The carriage of a reel truck hangs on two lift chains, and this cross-piece between its two cheeks, whose inner faces are 420 mm apart, takes the chains' M20 anchor bolts, 175 either side of the middle, with nuts above and below. Each chain pulls up with 22 kN at the rated load, or 44 if the other one fails; the cheeks' rear edges lie 22 behind the line of the bolts, and cross ties of the mast pass 35 behind it. It can be welded to the cheeks, works in a dry hall, and 20 are needed a year.

The bolts sit 35 mm from the cheeks, so the bar is short in bending. With one chain gone, 44 kN × 35 mm gives 1.5 kNm. I use 30 mm S355 plate, plasma-cut to 106 × 420 and drilled. Beside the 22 mm hole 84 mm of width remain, which gives about 120 MPa in that case and 60 in normal work.

The bar fits between the cheeks and is welded to both. Most of its width lies in front of the bolts, 80 mm, because the room is there. Behind them it reaches 26. That leaves 15 of steel behind the hole, supports the whole nut, and clears the mast's ties by 9.

The hole has 2 mm of play on the bolt, so the anchor can settle in line with its chain.

The part in FreeCAD (millimetres):

```python
"""Anchor bar. x points to the rear, and the line of the bolts is at x = -90; y = 0 is the middle between the cheeks, z = 0 the underside."""

import FreeCAD as App
import Part
from FreeCAD import Vector


def both(v):
    return (-v, v)


CHEEK_Y = 240
SHEAVE_X = -10
CHAIN_Y = 175
CHAIN_R = 80
CHEEK_T = 30
BAR_T = 30
CLEAR = {3: 3.4, 4: 4.5, 5: 5.5, 6: 6.6, 8: 9, 10: 11, 12: 13.5, 16: 17.5, 20: 22, 24: 26}

t = BAR_T
us, vs = (-170, -64), both(CHEEK_Y - CHEEK_T)
holes = [Part.makeCylinder(CLEAR[20] / 2, t, Vector(SHEAVE_X - CHAIN_R, y, 0)) for y in both(CHAIN_Y)]

piece = Part.makeBox(us[1] - us[0], vs[1] - vs[0], t, Vector(us[0], vs[0], 0))
piece = piece.cut(holes)

result = piece
Part.show(result)
```
